Needed: the moving, non-rotating half of an annular air actuator. Zero is where it rests on the piston's 89 mm stop ring when vented, plus toward the bearing it pushes. It travels 4.5 mm to plus.

- Piston head: O-ring for a 120 bore, its groove from -6.9 to -2.3. The piston stays still.
- Piston neck: 83 mm, ground, reaching 12.5. The sealing on it belongs to this part.
- Bearing 70 x 100 x 16, back face at 18.6.
- A rotating skirt, 129 outside and 120 inside, ends at 34.2.
- A 6.35 mm dowel stands out radially at 6.2, its tip 92.6 mm from the axis. A second position for one is wanted 90 degrees round.
- G1/4 hose, opposite the second position.

Pressure reaches 6.9 bar, which pushes with 4,070 N. Guard diameter 145, slotted where the dowels and the hose come through. Dust, 5 to 80 °C. Quantity: 600 a year.

Pressure hardly loads this part: 0.69 MPa x 60 / 4.5 mm of wall is 9 MPa. C45 hollow bar is ample, turned, with the seal bore fine-turned and polished to Ra 0.4. It is short and ends at a shoulder, so a hone could not run out.

The 120 mm bore reaches down to -14.3, with a tapered mouth for the O-ring. After the full stroke 1.7 mm of plain bore still lies past the piston's groove.

The neck runs in an 83.4 mm bore. Its groove, 4.6 mm wide, takes a 2.5 mm O-ring squeezed 11% and a back-up ring.

Air enters a G1/4 port at 9.7 and drops through a 6 mm duct at 50 mm radius. The duct opens outside the stop ring, so it is never covered.

The body is 129 mm across and stops at 23.2. From there a 108 mm nose holds the bearing and passes inside the skirt.

Both dowel holes are reamed to 6.33 mm for a press fit.

The model, in OpenSCAD:

```openscad
// Cylinder, from its open end: z = 0 here is -14.3 in the brief.

$fn = 96;
eps = 0.01;

LARGE_OUTSIDE = 100;  // the large bearing
LARGE_WIDTH = 16;
PORT_THREAD_D = 13.16;
PORT_THREAD_DRILL = 11.8;
DOWEL_IN = 10;
GLAND_W = 4.6;
GLAND_DEEP = 2.22;
BOND = 0.02;
EDGE = 0.5;
END_EDGE = 0.8;
LEAD_IN = 1.2;
FLARE = 2 * LEAD_IN * tan(30);  // lead-ins for the seals, on the diameter
BODY_D = 129;
SKIRT_L = 18.5;
SEAT_T = 2.5;
BALL_PROUD = 4.2;
RING_T = 10.5;
ENGAGED = 3.6;
STROKE = 4.5;

CYLINDER_BODY_L = 37.5;
DOWEL_H = 20.5;
DOWEL_HOLE = 6.33;  // reamed 0.02 under the dowel
DOWEL_SINK = 7;
DOWEL_ANGLES = [0, 90];  // the anti-rotation pin and the hole for a switch dowel
PORT_ANGLE = -90;

CYLINDER_L = 48.5;
NOSE_D = 108;
RELIEF_D = 94;
RELIEF = 0.5;
BIG_BORE = 120;
BIG_BORE_L = 14.3;
SMALL_BORE = 83.4;
GLAND_LAND = 1.5;

PORT_H = 24;
PORT_SEAT_D = 21;
PORT_SEAT_DEEP = 1;
PORT_SINK = 13.6;
PORT_TAP = 12.5;
PORT_DRILL = 15;
DUCT_D = 6;
DUCT_R = 50;

PISTON_HEAD_L = 14;
STOP_H = 0.8;
PISTON_PLAY = 0.4;
PISTON_NECK = SMALL_BORE - PISTON_PLAY;
PISTON_Z = 11;
FLANGE_Z = 60;
SEAT_Z = FLANGE_Z + SKIRT_L - SEAT_T;
RING_Z = SEAT_Z - BALL_PROUD + ENGAGED - STROKE - RING_T;
CYLINDER_Z = PISTON_Z + PISTON_HEAD_L + STOP_H - BIG_BORE_L;
CYLINDER_SHOULDER_H = RING_Z - LARGE_WIDTH - CYLINDER_Z;
BEARING_BORE = LARGE_OUTSIDE + BOND;
GLAND_FLOOR = PISTON_NECK + 2 * GLAND_DEEP;

module outline() {
    polygon([
        // outside, upwards
        [BODY_D / 2 - END_EDGE, 0],
        [BODY_D / 2, END_EDGE],
        [BODY_D / 2, CYLINDER_BODY_L - END_EDGE],
        [BODY_D / 2 - END_EDGE, CYLINDER_BODY_L],
        [NOSE_D / 2, CYLINDER_BODY_L],
        [NOSE_D / 2, CYLINDER_L - EDGE],
        [NOSE_D / 2 - EDGE, CYLINDER_L],
        // bore, downwards
        [BEARING_BORE / 2 + EDGE, CYLINDER_L],
        [BEARING_BORE / 2, CYLINDER_L - EDGE],
        [BEARING_BORE / 2, CYLINDER_SHOULDER_H],
        [RELIEF_D / 2, CYLINDER_SHOULDER_H],
        [RELIEF_D / 2, CYLINDER_SHOULDER_H - RELIEF],
        [SMALL_BORE / 2, CYLINDER_SHOULDER_H - RELIEF],
        [SMALL_BORE / 2, BIG_BORE_L + EDGE],
        [SMALL_BORE / 2 + EDGE, BIG_BORE_L],
        [BIG_BORE / 2, BIG_BORE_L],
        [BIG_BORE / 2, LEAD_IN],
        [(BIG_BORE + FLARE) / 2, 0]
    ]);
}

module turned() {
    rotate_extrude($fn = 192)
        difference() {
            outline();
            // seal gland
            translate([SMALL_BORE / 2 - eps, BIG_BORE_L + GLAND_LAND])
                square([(GLAND_FLOOR - SMALL_BORE) / 2 + eps, GLAND_W]);
        }
}

function point_length(d, angle = 140) = d / 2 / tan(angle / 2);

// The room of a blind hole under z = 0, with its drill point, thread and countersink.
module drilled(d, depth, tap = 0, tap_depth = 0, sink = 0, angle = 140) {
    rotate_extrude() {
        polygon([[0, -depth - point_length(d, angle)], [d / 2, -depth], [d / 2, eps], [0, eps]]);
        if (tap > 0)
            translate([0, -tap_depth])
                square([tap / 2, tap_depth + eps]);
        if (sink > 0)
            polygon([[0, -sink / 2], [sink / 2, 0], [sink / 2, eps], [0, eps]]);
    }
}

// Puts its children at a radial hole's mouth, looking outward.
module radial(angle, d, z) {
    rotate([0, 0, angle])
        translate([d / 2, 0, z])
            rotate([0, 90, 0])
                children();
}

difference() {
    turned();

    for (angle = DOWEL_ANGLES)
        radial(angle, BODY_D, DOWEL_H)
            drilled(DOWEL_HOLE, DOWEL_IN, sink = DOWEL_SINK);

    radial(PORT_ANGLE, BODY_D - 2 * PORT_SEAT_DEEP, PORT_H) {
        cylinder(h = 2 * PORT_SEAT_DEEP, d = PORT_SEAT_D);
        drilled(PORT_THREAD_DRILL, PORT_DRILL, PORT_THREAD_D, PORT_TAP, PORT_SINK);
    }

    // duct from the big bore up to the port
    rotate([0, 0, PORT_ANGLE])
        translate([DUCT_R, 0, BIG_BORE_L])
            rotate([180, 0, 0])
                drilled(DUCT_D, PORT_H - BIG_BORE_L);
}
```
